Four posts hold the top plate of a small quadcopter frame above its bottom plate.

Requirements:
- The plates' facing sides are 25 mm apart.
- An M2 screw enters each end by 3.5 mm, on the post's axis.
- Printed sleeves with a 3.7 mm bore, as long as the post, are pushed down over it from above. They should slide on by hand with little play.
- Together the four carry a battery load of 5.8 N, besides knocks in crashes.
- The craft flies outdoors on damp grass, and weight counts.
- Yearly need: 2,000.

A 3.7 mm bore that must slide on by hand leaves 3.5 mm for the post, with 0.2 mm of play. I turn it from aluminium 6061-T6 bar, which is light and holds a small thread, and anodise it black against damp.

Each end is tapped M2 for 6 mm, so a screw that enters 3.5 mm can't bottom. The thread leaves 0.75 mm of wall. Between the threads the core hole runs right through at 1.6 mm. That saves a little weight and lets the anodising bath rinse out.

The 25 mm length sets the gap between the plates. A 0.2 mm outside chamfer guides the sleeve on, and a 0.1 mm one at the thread's mouth starts the screw and keeps a burr off the seat.

The part in build123d (millimetres):

```python
"""Standoff."""

from build123d import *

POST_D, POST_L = 3.5, 25
POST_THREAD, POST_PITCH = 2, 0.4  # M2 at both ends
POST_THREAD_DEPTH = 6  # in a hole that is drilled right through
POST_CHAMFER, POST_MOUTH = 0.2, 0.1

core = (POST_THREAD - POST_PITCH) / 2
with BuildPart() as post:
    with BuildSketch(Plane.XZ):
        with BuildLine():
            Polyline(
                (core, POST_L / 2),
                (core, POST_THREAD_DEPTH),
                (POST_THREAD / 2, POST_THREAD_DEPTH),
                (POST_THREAD / 2, POST_MOUTH),
                (POST_THREAD / 2 + POST_MOUTH, 0),
                (POST_D / 2 - POST_CHAMFER, 0),
                (POST_D / 2, POST_CHAMFER),
                (POST_D / 2, POST_L / 2),
                close=True,
            )
        make_face()
    revolve(axis=Axis.Z)
    mirror(about=Plane.XY.offset(POST_L / 2))

result = post.part
```
